Design the cross-beam of a rocking, steered rear axle. Heights are from the rocking axis, which runs fore and aft; widths are from the middle.

- It holds an aluminium pivot tube, 45 mm across, rigidly on the rocking axis.
- Upright 16 mm kingpins stand at 198 mm each side, in flanged bushes 18 mm outside, with 1 mm flanges above and below. The wheel carriers close round the beam with faces 21 and 73 mm below the axis, and need 0.3 mm of play at each flange. Their upright plates stand 23 mm outside the kingpins, and steer up to 30 degrees each way past the beam's ends.
- It rocks 10 degrees each way, onto 30 mm rubber buffers at 160 mm. Their faces are 1 mm below the axis, and they squeeze by 3 mm.
- A steering actuator's bracket hangs below on two M8 screws, 58 and 122 mm to the right; it pulls 2 kN.
- Near the middle, cables cross 36 mm above the axis. A fixed plate stands 19.8 mm behind the beam's centre; a 1.5 mm bush flange lies between.
- Worst load: 2.3 kN up on one wheel, 137 mm outside its kingpin.
- 30 a year.

Three bores, two sloping seats and two threads have to agree in one piece. At 30 a year, milling it from 6061 plate needs no tools beyond a reaming jig.

The carriers leave 52 mm. Less two 1 mm flanges and 0.6 mm of play, the beam is 49.4 mm high. It is 36 mm wide, which leaves 0.3 mm between the pivot's bush flange and the fixed plate. At the kingpin, 2,300 N x 137 mm is 315 N m. The section there, less the 18 mm hole, is 18 x 49.4 mm, so the stress is at most 43 MPa.

The pivot axis lies above the beam, so a hump of 32 mm radius rises round it. Its 45.2 mm bore takes the pivot tube, which is welded in, and leaves 9.4 mm of wall.

The pads under the buffers slope by 10 degrees, so each meets the whole rubber face at the end of the travel. The M8 threads are 20 mm deep, from below.

The model, in build123d:

```python
"""Rear beam: x forward, y to the left, z up from its mid-height, which is 47 mm below the rocking axis.

BEAM_Z, PIVOT_Z and ARCH_Z are heights above the ground; the buffers hang from ARCH_Z.
"""

import math
from functools import cache
from build123d import *

ROCK_RANGE = 10
ARCH_Z = 292
BEAM_Z, BEAM_W, BEAM_H, BEAM_END, BEAM_CHAMFER, HUMP_R = 231, 36, 49.4, 16, 4, 32
PIVOT_Z = 278
PIVOT_TUBE = 45
KINGPIN_BUSH = 18
BEAM_THREAD = 20
KINGPIN_Y = 198
BUFFER_H = 15
BUFFER_SQUEEZE = 3
ANCHOR_AT = (66, -90)
ANCHOR_SCREW = 32
COARSE = {3: 0.5, 4: 0.7, 5: 0.8, 6: 1, 8: 1.25, 10: 1.5, 12: 1.75}
SIDES = (-1, 1)
CUT = Mode.SUBTRACT


def grid_of(a, b, at=(0, 0)):
    return sorted({(at[0] + i * a, at[1] + j * b) for i in SIDES for j in SIDES})


def flat(z):
    return Plane.XY.offset(z)


def across(x):
    """Upright across the machine: sketches in y and z, normal forward."""
    return Plane.YZ.offset(x)


def outline(points):
    """A face through corners (u, v), or (u, v, radius) where they are rounded."""
    face = Face(Wire.make_polygon([p[:2] for p in points]))
    for p in points:
        if len(p) > 2 and p[2]:
            face = face.fillet_2d(p[2], [face.vertices().sort_by_distance(p[:2])[0]])
    return face


def prism(plane, points, depth, mode=Mode.ADD):
    """Extrudes an outline along the plane's normal."""
    extrude(plane * outline(points), depth, dir=plane.z_dir, mode=mode)


def rods(plane, centres, d, depth, mode=Mode.ADD):
    """Extrudes circles along the plane's normal."""
    extrude([plane * Pos(*c) * Face(Wire.make_circle(d / 2)) for c in centres], depth, dir=plane.z_dir, mode=mode)


def holes(plane, centres, d, depth):
    rods(plane, centres, d, depth, CUT)


def blind_taps(plane, centres, d, depth):
    """Tapped holes, drilled three pitches deeper than their thread."""
    holes(plane, centres, d, depth)
    holes(plane, centres, d - COARSE[d], depth + math.copysign(3 * COARSE[d], depth))


PIVOT_RISE, PAD_SLOPE = PIVOT_Z - BEAM_Z, math.tan(math.radians(ROCK_RANGE))
PAD_APEX = PIVOT_RISE + (ARCH_Z - BUFFER_H + BUFFER_SQUEEZE - PIVOT_Z) / math.cos(math.radians(ROCK_RANGE))


@cache
def make_rear_beam():
    """A hump holds the pivot tube; each sloping pad lies flat under its buffer at the end of the range."""
    top, end, peak, dip = BEAM_H / 2, KINGPIN_Y + BEAM_END, PIVOT_RISE + HUMP_R * math.sqrt(2), KINGPIN_Y - 20
    half = [(end, -top), (end, top), (dip + 7, top), (dip, PAD_APEX - dip * PAD_SLOPE, 9), ((PAD_APEX - top) / PAD_SLOPE, top), (peak - top, top, 20)]
    with BuildPart() as beam:
        prism(across(-BEAM_W / 2), half + [(0, peak, HUMP_R)] + [(-p[0], *p[1:]) for p in half[::-1]], BEAM_W)
        chamfer(beam.edges().filter_by(Axis.Z), BEAM_CHAMFER)
        holes(flat(-top), grid_of(0, KINGPIN_Y), KINGPIN_BUSH, BEAM_H)
        holes(across(-BEAM_W / 2), [(0, PIVOT_RISE)], PIVOT_TUBE + 0.2, BEAM_W)
        blind_taps(flat(-top), grid_of(0, ANCHOR_SCREW, (0, ANCHOR_AT[1])), 8, BEAM_THREAD)
    return beam.part


result = make_rear_beam()
```
